Sample racks stand on steel shelves, 1,580 long, 423 deep and 3 thick. The rear edge needs support between the three uprights it meets. These are 80 wide, centred 50, 790 and 1,530 from the shelf's left end.

Eight racks of 5 kg stand in a row, their middles 348 in front of the rear edge. That puts about 70 N on this edge along its whole length. Keep its sag under 1 mm. The next shelf is 240 higher, and the racks' rear ends stay 284 clear of the edge. Dry indoor air. We build 200 shelves a year, each with one of these.

A 50 wide margin of bare 3 mm shelf would sag about 7 mm between uprights, so the edge needs height. I stand a strip of the same 3 mm steel on it, 1,580 long and 50 high, and weld it to the shelf before coating.

Four notches with sloping ends leave 22 of height at their lowest. They are 220 wide at the top and lie between the uprights, so the strip keeps its full height at each of them. Even if it were only 22 high throughout, a 740 span with 33 N on it would sag 5 x 33 x 740³ / (384 x 210,000 x 2,660) = 0.3 mm.

The laser cuts outline and notches in one pass, and no fold is needed.

The model, in CadQuery:

```python
"""Shelf back. The shelf's ends lie at x = 60 and x = 1640, its rear edge at y = 132 and its top at z = 0; its front is toward +y."""

import cadquery as cq

BAY_L = 1700
TUBE = 40
FRAME_Y = 32
MID_X = BAY_L / 2
UPRIGHT_D = 60
SHELF_T = 3
SHELF_X = 60
SHELF_Y = FRAME_Y + TUBE + UPRIGHT_D
SHELF_BACK_H = 50

strip = cq.Workplane("XY", origin=(SHELF_X, SHELF_Y, 0)).box(
    BAY_L - 2 * SHELF_X, SHELF_T, SHELF_BACK_H, centered=False
)
for x in (MID_X + 370 * k for k in (-1.5, -0.5, 0.5, 1.5)):
    notch = (
        cq.Workplane("XZ", origin=(x, SHELF_Y, 0))
        .polyline([(-110, SHELF_BACK_H), (-60, 22), (60, 22), (110, SHELF_BACK_H)])
        .close()
        .extrude(-SHELF_T)
    )
    strip = strip.cut(notch)

result = strip
```
